A firefighting robot cools itself with a ball of water mist. We need the head that feeds the spray nozzles, one per robot, 120 a year.

It screws into the top of an upright solenoid valve with a G1/2 inside thread, 16 deep; the valve's top face is 36 across. Six bought spray nozzles screw into the head, evenly spaced and level, 72 above that face. Each has an R1/8 taper thread, 8 long, and an 11 mm hexagon, 5 high, that needs a socket. Each passes 10 L/min at 8 bar in a 120 degree cone.

Supply pressure can reach 12 bar. The head stands in radiant heat and smoke on top of the machine, runs dry between uses, and may be knocked by falling debris. Nothing limits its height. It swings with the water monitor that carries it, and at the end of that swing the robot's mast comes within 49 mm of the head's axis.

Six nozzles need 60 L/min, or 1 L/s. A 14 mm bore up the middle carries that at 1 / 0.154 = 6.5 m/s and still fits inside the G1/2 thread.

The head is one turned piece of 6061-T6, anodised. A single piece has no joints to leak in the heat, and its solid wall stands knocks.

The body is 58 mm across, which leaves 22 mm of wall round the bore. Each R1/8 thread gets 10 mm of it, and a 5 mm hole leads on to the bore. The ports lie 60 degrees apart, about 29 mm between centres, so a socket fits over each hexagon. The hexagons reach 29 + 5 = 34 mm from the axis, about 35 mm at their corners, which leaves 14 mm to the mast.

Below, the body narrows through a cone to a 30 mm shoulder that sits on the valve. The male thread is 11 mm long, short of the valve's 16 mm. It is parallel and does not seal by itself, so it is laid in pipe sealant. The top is closed and ends in a stepped knob.

A head that is round all over gives a spanner no hold to tighten it in the valve. So the knob's 20 mm part has two milled flats, 17 mm apart and 14 mm long, which run out through the cone at its tip.

The model, in build123d:

```python
"""Sprinkler head."""

from math import atan2, cos, degrees, radians, sin, tan
from build123d import *

G_HALF = (20.96, 1.814)
R_EIGHTH = (9.73, 0.907)


def polar(origin, length, angle):
    return origin[0] + length * cos(radians(angle)), origin[1] + length * sin(radians(angle))


def bearing_to(a, b):
    return degrees(atan2(b[1] - a[1], b[0] - a[0]))


def circle_of(diameter, count, start=0):
    return [polar((0, 0), diameter / 2, start + 360 * k / count) for k in range(count)]


def outline(corners):
    """A face through corners (x, y) or (x, y, radius)."""
    marks = []
    for k, corner in enumerate(corners):
        here = Vector(corner[:2])
        back, ahead = ((Vector(corners[(k + step) % len(corners)][:2]) - here).normalized() for step in (-1, 1))
        if len(corner) < 3 or not corner[2]:
            marks.append([here])
            continue
        half = radians(back.get_angle(ahead)) / 2
        run, rise = corner[2] / tan(half), corner[2] / sin(half) - corner[2]
        marks.append([here + back * run, here + (back + ahead).normalized() * rise, here + ahead * run])
    edges = []
    for this, following in zip(marks, marks[1:] + marks[:1]):
        if len(this) == 3:
            edges.append(Edge.make_three_point_arc(*this))
        if (this[-1] - following[0]).length > 1e-6:
            edges.append(Edge.make_line(this[-1], following[0]))
    face = Face(Wire(edges))
    return face if face.normal_at().Z > 0 else -face


def chamfered(profile):
    """A turned profile of (diameter, z) or (diameter, z, chamfer) as plain (radius, z) points."""
    points, out = [(p[0] / 2, p[1]) for p in profile], []
    for k, point in enumerate(points):
        ends = (points[k - 1], points[(k + 1) % len(points)])
        out += [polar(point, profile[k][2], bearing_to(point, end)) for end in ends] if len(profile[k]) > 2 else [point]
    return out


def half_section(profile):
    return Plane.XZ * outline(chamfered(profile))


def facing(origin, z_dir, x_dir=None):
    return Location(Plane(origin, x_dir, z_dir) if x_dir is not None else Plane(origin, z_dir=z_dir))


SPRINKLER = [(14, -14), (G_HALF[0], -14, 1), (G_HALF[0], -3), (18, -3), (18, 0), (30, 0), (58, 14), (58, 112, 3), (26, 124), (20, 126), (20, 140), (8, 146), (0, 146), (0, 112), (14, 112)]  # G1/2
SPRAY_Z = 72
SPRAY_L = 26
FLATS, FLATS_Z = 17, 126  # for a spanner on the knob: width across, and the height from which they run up and out
SPRAY_PORTS = [facing((x, y, SPRAY_Z), (x, y, 0)) for x, y in circle_of(58, 6, 30)]

with BuildPart() as piece:
    revolve(half_section(SPRINKLER), Axis.Z)
    with Locations(*SPRAY_PORTS):
        CounterBoreHole(8.8 / 2, R_EIGHTH[0] / 2, 10, 13)
        Hole(5 / 2, SPRAY_L)
    with Locations((0, 0, FLATS_Z)), GridLocations(1, FLATS + 10, 1, 2):
        Box(30, 10, 30, align=(Align.CENTER, Align.CENTER, Align.MIN), mode=Mode.SUBTRACT)

result = piece.part
```
